- Top or bottom member of a painted mirror-door frame, two a door: 40,000 a year.
- Datum: the mirror's visible edge, the door's front face, the middle of the rail's length.
- It fits between two stiles 308 mm apart. They are 15 mm thick and end 33 mm out from the visible edge.
- Each stile offers two 6 x 25 dowels, half in each piece, 15 and 25.5 mm out from the visible edge and 7.5 mm behind the front.
- The 3 mm mirror reaches 5 mm past the visible edge. A 3 mm backing sheet behind it reaches 5.3 mm.
- Two spring clips press on that sheet from a surface 4 mm further back. Their 2.9 x 9.5 screws are 13 mm out from the visible edge, 90 mm either side of the middle.
- Load: mirror and sheet, about 10 N on the lower rail. The door hangs from one side, which puts about 8 N along each rail.
- Steam and wet cloths.

Loads are small, so the glass and the joints shape this piece. It is a sawn strip of moisture-resistant MDF, 308 x 33 x 15 mm, routed, bored and painted; plain MDF would swell in the steam.

A rebate along the whole inner edge takes the mirror from behind. It is 6 mm wide, which leaves 1 mm beyond the glass, and 10 mm deep. Mirror and sheet fill 6 mm of that, and the clips have their 4 mm drop. In front stays a lip 5 mm thick, enough to hold paint and an eased edge.

Each end has two dowel holes, because a single dowel would let the rail turn. They are 14.5 mm deep for 12.5 mm of dowel. The inner hole keeps 6 mm of board to the rebate, and the outer one 4.5 mm to the door's edge.

Clip pilots are 2.1 mm and 10 mm deep, in the rear face. The front edges are eased by 0.5 mm, which also leaves a fine, even line where rail meets stile.

The model, in FreeCAD:

```python
"""Door rail. The glass lies on its -z side.

z = 0 is the middle of the rail's width; the mirror's visible edge is at z = -16.5, the door's front face at y = 0.
"""

import FreeCAD as App
import Part
from FreeCAD import Vector

WIDTH = 476
BOARD = 15
OVERHANG = 23
BODY_W = WIDTH - 2 * OVERHANG
POST = 26
OPEN_W = BODY_W - 2 * POST
EASE = 0.5
PILOT = 2.1
DOWEL = 6
DOWEL_BORE = 14.5
GAP, FRAME, LIP = 2, 33, 5  # LIP: the frame in front of the glass
DOOR_W = OPEN_W - 2 * GAP
SIGHT_W = DOOR_W - 2 * FRAME
REBATE = 6
DOOR_DOWELS = (-1.5, 9)  # outward from the rail's middle
CLIP_SET = 7
CLIP_SPREAD = 90


def bore(member, d, depth, way, mouths):
    """Flat-bottomed holes in the piece being built."""
    for mouth in mouths:
        member = member.cut(Part.makeCylinder(d / 2, depth, Vector(*mouth), Vector(*way)))
    return member


def strip(width, thickness, height):
    """A frame member whose face, at y = 0, has eased edges."""
    box = Part.makeBox(width, thickness, height, Vector(-width / 2, 0, -height / 2))
    face_edges = [e for e in box.Edges if all(abs(v.Y) < 1e-6 for v in e.Vertexes)]
    return box.makeChamfer(EASE, face_edges)


rebate = Part.makeBox(SIGHT_W, BOARD - LIP, REBATE, Vector(-SIGHT_W / 2, LIP, -FRAME / 2))
member = strip(SIGHT_W, BOARD, FRAME).cut(rebate)
for s in (-1, 1):
    member = bore(member, DOWEL, DOWEL_BORE, (-s, 0, 0), [(s * SIGHT_W / 2, BOARD / 2, z) for z in DOOR_DOWELS])
member = bore(
    member, PILOT, 10, (0, -1, 0), [(x, BOARD, REBATE + CLIP_SET - FRAME / 2) for x in (-CLIP_SPREAD, CLIP_SPREAD)]
)

result = member
Part.show(result)
```
